A focus slide is driven by a servo motor that hangs behind the carriage plate and turns the ball screw by a toothed belt. Design the piece that holds the motor.

- Datum: the plate's front face and upper edge. The plate is 20 mm thick, with M6 threads in that edge at x = ±45, 10 mm behind the front face.
- The screw's axis is 24 mm in front of the face. Belt: 51 teeth of 5 mm pitch, on two 20-tooth pulleys above the plate. Its tension must be adjustable.
- Motor, body downward: pilot 50 mm, four 5.5 mm holes on a 49.5 mm square, 60 mm wide, 1.8 kg. Peak torque 3.8 N m.
- Cover sheets lie at x = ±98.5 and want M4 threads: both sides 65 mm behind the face, the right side also at 10 mm, all 5 mm above the edge.
- 150 a year.

Equal pulleys put the axes (51 - 20) x 5/2 = 77.5 mm apart, so the motor sits 53.5 mm behind the datum face. A flat plate lying on the carriage plate's edge reaches it without a bend or weld.

I mill it from 6061, 197 x 92 x 10 mm. Ten millimetres is enough for M5 threads for the motor and for M4 threads in the sides, which hold the covers. The 50 mm bore centres the motor and has a lead-in at the bottom, where the pilot enters.

The two M6 screws pass through slots, 10.6 long, which give 2 mm of travel either way for belt tension. Peak torque pulls with 3.8/0.0159 = 240 N. The belt is tightened to about 180 N a strand, so that the slack one stays tight, and both strands together draw the motor forward with 360 N. Two M6 screws at about 9 kN each hold 2.7 kN by friction, so the setting stays without a stop. Each screw gets a steel washer, 12 x 1.6, under its head; 20 mm long, it still reaches 20 - 10 - 1.6 = 8.4 mm into the plate, 1.4 times its diameter. In mid-slot the bare 10 mm head bears on only 20 mm2, and 9 kN would press it into the 6061 with 460 N/mm2, against a yield of 275. The washer bears on 52 mm2, with 170 N/mm2.

CAD program (OpenSCAD, mm):

```openscad
// Z motor bracket. The origin lies on the carriage plate's front face, 497 mm below its upper edge; y runs to the rear, z up.

$fn = 96;
eps = 0.01;

M4_PITCH = 0.7;
M6_CLEARANCE = 6.6;
LEAD_IN = 0.5;

// Servo motor
SERVO_PILOT = 50;
SERVO_HOLES = 24.75;
SERVO_SCREW = 5;

COVER_T = 1.5;
PLATE_T = 20;
COLUMN_X = 100;
CARRIAGE_TOP = 497;
INSIDE_X = COLUMN_X - COVER_T;

SCREW_Y = -24;
PULLEY_TEETH = 20;
BELT_PITCH = 5;
BELT_TEETH = 51;
BELT_SPAN = (BELT_TEETH - PULLEY_TEETH) * BELT_PITCH / 2;
Z_MOTOR_AT = [0, SCREW_Y + BELT_SPAN, CARRIAGE_TOP];

BRACKET_D = 92;
BRACKET_T = 10;
BELT_SET = 2;
BRACKET_SCREW_X = 45;
COLUMN_SCREW_D = 4;
COLUMN_SCREW_L = 10;
COLUMN_SCREW_Y = 65;
HOOD_SCREW_Y = PLATE_T / 2;


// A bore through the bracket, upward from its lower face.
module bore(d) {
    translate([0, 0, -eps])
        cylinder(d = d, h = BRACKET_T + 2 * eps);
}

// The chamfer at the mouth of a bore.
module lead_in(d) {
    translate([0, 0, -eps])
        cylinder(r1 = d / 2 + LEAD_IN + eps, r2 = d / 2, h = LEAD_IN + eps);
}

// A slot along y, given by its overall length.
module slot(length, width) {
    hull()
        for (y = [-1, 1] * (length - width) / 2)
            translate([0, y, 0])
                bore(width);
}

// A blind thread, down from the screw's seat. It runs two pitches past the tip, its drilled hole two more.
module tap(d, length, pitch) {
    translate([0, 0, -length - 2 * pitch])
        cylinder(d = d, h = length + 2 * pitch);
    translate([0, 0, -length - 4 * pitch])
        cylinder(d = d - pitch, h = length + 4 * pitch);
}

// A thread in the bracket's right end.
module side_tap(y) {
    translate([COLUMN_X, y, CARRIAGE_TOP + BRACKET_T / 2])
        rotate([0, 90, 0])
            tap(COLUMN_SCREW_D, COLUMN_SCREW_L, M4_PITCH);
}

module bracket() {
    difference() {
        translate([-INSIDE_X, 0, CARRIAGE_TOP])
            cube([2 * INSIDE_X, BRACKET_D, BRACKET_T]);

        translate(Z_MOTOR_AT) {
            bore(SERVO_PILOT);
            lead_in(SERVO_PILOT);
            for (x = [-1, 1] * SERVO_HOLES, y = [-1, 1] * SERVO_HOLES)
                translate([x, y, 0])
                    bore(SERVO_SCREW);
        }

        for (x = [-1, 1] * BRACKET_SCREW_X)
            translate([x, PLATE_T / 2, CARRIAGE_TOP])
                slot(M6_CLEARANCE + 2 * BELT_SET, M6_CLEARANCE);

        side_tap(COLUMN_SCREW_Y);
        mirror([1, 0, 0])
            side_tap(COLUMN_SCREW_Y);
        side_tap(HOOD_SCREW_Y);
    }
}

bracket();
```
